Liquid has to become fine mist at the rim of a part that spins at 16,000 rpm. Each sprayer has four; 8,000 a year, and growers replace them when worn.

The motor's shoulder, 16 mm across, is the datum. From it a 6 mm shaft stands out 12 mm, threaded M6, with two flats 4.4 mm apart; a lock nut holds your part. Behind the shoulder lies a fixed feed ring. Its front slopes from 3.2 mm behind the datum at 28 mm diameter to 1 mm behind at 46 mm. A slit at 38 mm diameter lays 4 l/min on your part's back. Further back, from 16 mm behind the datum, the motor housing is 70 mm across.

The motor has 0.24 N m to give at full speed. The liquid may hold abrasive powder. Balance matters, and twigs may touch the rim.

The torque sets the size. Bringing 0.067 kg/s to a 44 mm radius at 1,675 rad/s takes 0.22 N m, so with an 88 mm disc the liquid alone uses nearly all that the motor has. The air comes on top, for the teeth at the rim work as a blower wheel. If air leaves between them at only a tenth of the rim's 74 m/s, through 12 mm by 276 mm, that is 0.029 kg/s and takes another 0.095 N m. Such a disc would need about 0.31 N m, 30% more than the motor has. The disc is therefore 70 mm across. Liquid and air then take about 0.14 and 0.04 N m, and even twice that air stays within the motor's torque. The rim then runs at 59 m/s, so the mist is somewhat coarser.

Acetal is tough, takes up little water and moulds accurately, which helps balance. The body is a shallow dish 3 mm thick. Its back slopes away from the feed ring by 14°, so the spin throws the liquid off it and does not spread it there as a film. Eighteen low vanes on the back, clear of the ring, bring the liquid partly up to speed; it then flies outward to the teeth, which stand across its whole path and must do the rest.

At the rim, 36 teeth reach back over the liquid's path, 15 mm long, and break it up. They end 6.75 mm in front of the motor housing, which is as wide as the disc. Each weighs about 0.21 g and pulls outward with 20 N. Where it leaves the dish, the bending stress is about 9 MPa. Thin ribs and a ring stiffen the front.

The hole has two flats, so the shaft drives it positively. The injection mould parts at the teeth's roots and needs no slides.

The part in CadQuery (millimetres):

```python
"""Disc. z runs forward along the shaft; the motor's shoulder, the datum, lies at z = 222 (DISC_Z)."""

import math
import cadquery as cq

DISC_D = 70
DISC_Z = 222
DISC_T = 3
DISC_TEETH = 36
DISC_FLAT = 2.2


def tan(degrees):
    return math.tan(math.radians(degrees))


def outline(corners):
    """A sketch through corners (u, v) or (u, v, radius)."""
    points = [c[:2] for c in corners]
    sketch = cq.Sketch().polygon([*points, points[0]])
    for c in corners:
        if len(c) > 2:
            sketch = sketch.vertices(cq.selectors.NearestToPointSelector((c[0], c[1], 0))).fillet(c[2]).reset()
    return sketch


def repeat(solid, count, first=0):
    return cq.Workplane("XY").polarArray(0, first, 360, count).eachpoint(lambda loc: solid.val().moved(loc))


VANE_EDGE = [(14, DISC_Z - 1.7), (24, DISC_Z + 0.75), (29, DISC_Z + 0.75)]  # on the disc's back, 1.5 clear of the feed ring
DISC_BACK = [(0, DISC_Z), (13, DISC_Z, 4), (24, DISC_Z + 2.75, 4), (DISC_D / 2 - 1.5, DISC_Z + 2.75)]

face = DISC_Z + 2.75 + DISC_T
shift = DISC_T * math.tan(math.atan2(2.75, 11) / 2)  # the front's bends lie this much further in
DISC_FRONT = [
    (0, DISC_Z + DISC_T),
    (13 - shift, DISC_Z + DISC_T, 4 - DISC_T),
    (24 - shift, face, 4 + DISC_T),
    (DISC_D / 2 - 1.5, face),
]

draw = 15 * tan(1)
tooth = (
    cq.Workplane("XY", origin=(DISC_D / 2 - 2.5, 0, face))
    .rect(5, 2.4)
    .workplane(offset=-15)
    .rect(5 - 2 * draw, 2.4 - 2 * draw)
    .loft(ruled=True)
)
rib = (
    cq.Workplane("XZ")
    .polyline([(16, DISC_Z + 2), (22, DISC_Z + 3.75), (22, face + 0.6), (16, DISC_Z + DISC_T + 1.9)])
    .close()
    .extrude(0.5, both=True)
)
vane = (
    cq.Workplane("XZ")
    .polyline([*VANE_EDGE, (29, face - 2), (24, face - 2), (14, DISC_Z + 1)])
    .close()
    .extrude(0.7, both=True)
)
ring = (
    cq.Workplane("XZ")
    .polyline([(24, face - 1), (26.4, face - 1), (26.2, face + 2), (24.2, face + 2)])
    .close()
    .revolve(360, (0, 0, 0), (0, 1, 0))
)
bore = (
    cq.Workplane("XY", origin=(0, 0, DISC_Z))
    .circle(3.05)
    .extrude(DISC_T)
    .intersect(cq.Workplane("XY", origin=(0, 0, DISC_Z)).rect(2 * DISC_FLAT + 0.1, 8).extrude(DISC_T))
)

disc = (
    cq.Workplane("XZ")
    .placeSketch(outline([*DISC_BACK, *reversed(DISC_FRONT)]))
    .revolve(360, (0, 0, 0), (0, 1, 0))
    .union(ring)
    .union(repeat(tooth, DISC_TEETH))
    .union(repeat(rib, DISC_TEETH))
    .union(repeat(vane, DISC_TEETH // 2, 180 / DISC_TEETH))
    .cut(bore)
)

result = disc
```
